Lower half of the housing at the end of a drone's arm. It holds the arm tube, a speed controller and the plate under the motor. Datum: motor axis, z 0 at the tube's axis, x outward, mm.

A 25 tube comes in from −x and ends at x −33; a vertical M3 bolt crosses it at x −44. The upper half meets ours near z 0, with inner radius 34.2 and outer 36. M2.5 screws come down through it at (−42, ±18.5) and, through the motor plate, on radius 30.5 at −90°, 0° and 90°. That plate's underside is at z 8. The controller, 24 × 44 (across the arm) × 9, must sit with its top at 5.6, where a soft pad under the plate presses it down.

The motor lifts 24 N and twists with 0.56 N m. The motor opening above lets rain in, and it must get out again; cooling air needs a way too. Down to −30 °C. Four to an aircraft, 80 a year.

Water can't be kept out under an open motor, so the base is made to drain. Twenty notches, each 5 mm wide, cut the lower edge to just above the floor; air passes there too. Sintered PA12 allows this, and the posts and cradle inside, in one piece.

The bowl is 72 mm across with a 1.8 mm wall and a 1.4 mm floor, 20 mm below the tube's axis. Three posts rise to z 8 and carry the motor plate directly, so its height doesn't depend on the joint. The rim stops 0.3 mm below the tube's axis: the halves close on tube and plate, never on each other.

A neck 32 mm across grips the tube, helped by two ears with screws. The ears' inserts go in from below, so tightening draws them further in. The cross bolt stops the tube turning; its nut sits in a hexagonal trap. A 1.2 mm spigot lines up the upper half. Crossed ribs hold the controller in a pocket 2 mm deep.

The part in FreeCAD (millimetres):

```python
"""Pod base."""

import math
import FreeCAD as App
import Part
from FreeCAD import Vector

MOTOR_R = 350
WALL = 1.8
FIT = 0.3  # play beside a printed face
CLEAR_25 = 2.9
SNUG_3 = 3.2
INSERT_25 = 3.5
LEAD_IN = 0.5
TUBE_D = 25
TUBE_FROM = 67
TUBE_L = 250
NUT_Z, NUT_TRAP = -13.8, 5.9
POD_D, POD_TOP, POD_BOTTOM, POD_CROWN, POD_CHAMFER = 72, 23, -20, (5, 3), 2
WELL_D = 54
POD_SCREW_R = 30.5
POD_SCREW_ANGLES = (-90, 0, 90)
POD_BOSS_D = 7
NECK_D = 32
NECK_X = -62
NECK_SCREW_X = -44
NECK_COLLAR = (34, 2)
POD_SLIT = 0.6  # the halves close on the tube and on the motor plate, never on each other
EAR_X = -42
EAR_Y = 18.5
EAR_D = 7.5
EAR_H = 6
POD_LIP = (1.2, 2.5)
POD_VENTS, POD_VENT_W = 20, 5
MOTOR_PLATE_Z = 8
ESC_SIZE = (24, 44, 9)
PAD_GAP = 2.4
ESC_Z = MOTOR_PLATE_Z - PAD_GAP - ESC_SIZE[2]
X_DIR, Z_DIR = Vector(1, 0, 0), Vector(0, 0, 1)


def polar(r, angle):
    return (r * math.cos(math.radians(angle)), r * math.sin(math.radians(angle)))


def rounds(z, points, d, depth):
    """Round bosses or holes, from a level up or (negative depth) down."""
    return [Part.makeCylinder(d / 2, abs(depth), Vector(x, y, z), Vector(0, 0, depth)) for x, y in points]


def pad(z, centre, width, height, depth):
    """A rectangular pad or pocket, from a level up."""
    return Part.makeBox(width, height, depth, Vector(centre[0] - width / 2, centre[1] - height / 2, z))


def turned(profile):
    """A profile of (radius, z), revolved about z."""
    points = [Vector(r, 0, z) for r, z in profile]
    return Part.Face(Part.makePolygon(points + points[:1])).revolve(Vector(0, 0, 0), Z_DIR, 360)


POD_SCREW_SPOTS = [polar(POD_SCREW_R, a) for a in POD_SCREW_ANGLES]
EAR_SPOTS = [(EAR_X, -EAR_Y), (EAR_X, EAR_Y)]


def ears():
    """Both ears in one plate, rounded at its outer corners."""
    r = EAR_D / 2
    k = r * math.sqrt(0.5)
    end = EAR_X + 15
    a = Vector(end, -EAR_Y - r, -EAR_H)
    b = Vector(EAR_X, -EAR_Y - r, -EAR_H)
    c = Vector(EAR_X - r, -EAR_Y, -EAR_H)
    d = Vector(EAR_X - r, EAR_Y, -EAR_H)
    e = Vector(EAR_X, EAR_Y + r, -EAR_H)
    f = Vector(end, EAR_Y + r, -EAR_H)
    outline = Part.Wire([
        Part.LineSegment(a, b).toShape(),
        Part.Arc(b, Vector(EAR_X - k, -EAR_Y - k, -EAR_H), c).toShape(),
        Part.LineSegment(c, d).toShape(),
        Part.Arc(d, Vector(EAR_X - k, EAR_Y + k, -EAR_H), e).toShape(),
        Part.LineSegment(e, f).toShape(),
        Part.LineSegment(f, a).toShape(),
    ])
    return Part.Face(outline).extrude(Vector(0, 0, 2 * EAR_H))


def pod_skin(way):
    """The upper (way 1) or lower (way -1) half of a pod, with its neck and ears."""
    r = POD_D / 2
    if way > 0:
        rim = [(r, POD_TOP - POD_CROWN[1]), (r - POD_CROWN[0], POD_TOP), (0, POD_TOP)]
    else:
        rim = [(r, POD_BOTTOM + POD_CHAMFER), (r - POD_CHAMFER, POD_BOTTOM), (0, POD_BOTTOM)]
    start = Vector(NECK_X, 0, 0)
    neck = Part.makeCylinder(NECK_D / 2, -NECK_X - WELL_D / 2, start, X_DIR)
    neck = neck.fuse(Part.makeCylinder(NECK_COLLAR[0] / 2, NECK_COLLAR[1], start, X_DIR))
    neck = neck.fuse(ears()).removeSplitter()
    skin = turned([(0, 0), (r, 0)] + rim).fuse(neck).removeSplitter()
    side = 4 * POD_D
    half = pad(POD_SLIT / 2 if way > 0 else -POD_SLIT / 2 - side, (0, 0), side, side, side)
    return skin.common(half)


inner, floor = POD_D / 2 - WALL, POD_BOTTOM + 1.4
pod = pod_skin(-1)
pod = pod.cut(turned([(0, 0), (inner, 0), (inner, floor + 1.5), (inner - 1.5, floor), (0, floor)]))

lip = inner - FIT - POD_LIP[0]  # a spigot for the top
pod = pod.fuse(turned([
    (lip, -1.5),
    (inner, -3),
    (inner, -POD_SLIT / 2),
    (inner - FIT, -POD_SLIT / 2),
    (inner - FIT, POD_LIP[1] - LEAD_IN),
    (inner - FIT - LEAD_IN, POD_LIP[1]),
    (lip, POD_LIP[1]),
])).removeSplitter()

# posts under the motor plate
pod = pod.fuse(rounds(floor, POD_SCREW_SPOTS, POD_BOSS_D - 0.2, MOTOR_PLATE_Z - floor)).removeSplitter()
rib = pad(floor, (POD_SCREW_R + 3.3, 0), 2, 2, -floor - POD_SLIT / 2)
pod = pod.fuse([rib.rotated(Vector(0, 0, 0), Z_DIR, a) for a in POD_SCREW_ANGLES]).removeSplitter()

# cradle of the speed controller
cradle_h = ESC_Z + 2 - floor
cradle = pad(floor, (0, 0), 1.5, ESC_SIZE[1] + 4, cradle_h)
cradle = cradle.fuse([pad(floor, (0, y), ESC_SIZE[0] + 4, 1.5, cradle_h) for y in (-15, 15)]).removeSplitter()
pod = pod.fuse(cradle).removeSplitter()
pod = pod.cut(pad(ESC_Z, (0, 0), ESC_SIZE[0] + FIT, ESC_SIZE[1] + FIT, 2))

bore_l = TUBE_FROM + TUBE_L - MOTOR_R - NECK_X + 3
pod = pod.cut(Part.makeCylinder(TUBE_D / 2, bore_l, Vector(NECK_X, 0, 0), X_DIR))
pod = pod.cut(Part.makeBox(bore_l, TUBE_D, POD_LIP[1], Vector(NECK_X, -TUBE_D / 2, 0)))
pod = pod.cut(rounds(0, [(NECK_SCREW_X, 0)], SNUG_3, -NECK_D))

# the neck bolt's nut
nut_r = NUT_TRAP / 2 / math.cos(math.radians(30))
corners = [Vector(NECK_SCREW_X, 0, NUT_Z) + Vector(*polar(nut_r, 60 * i), 0) for i in range(6)]
nut = Part.Face(Part.makePolygon(corners + corners[:1])).extrude(Vector(0, 0, -NECK_D / 2))
pod = pod.cut(nut)

pod = pod.cut(rounds(MOTOR_PLATE_Z, POD_SCREW_SPOTS, INSERT_25, -6))
pod = pod.cut(rounds(0, EAR_SPOTS, CLEAR_25, -EAR_H))
pod = pod.cut(rounds(-EAR_H, EAR_SPOTS, INSERT_25, 4))  # set from below, so that the screw draws them into the ear

# vents, which also drain it
vent = pad(POD_BOTTOM, (POD_D / 2 - 1.5, 0), 5, POD_VENT_W, POD_CHAMFER + 0.2)
pod = pod.cut([vent.rotated(Vector(0, 0, 0), Z_DIR, (180 + 360 * i) / POD_VENTS) for i in range(POD_VENTS)])

result = pod.removeSplitter()
Part.show(result)
```
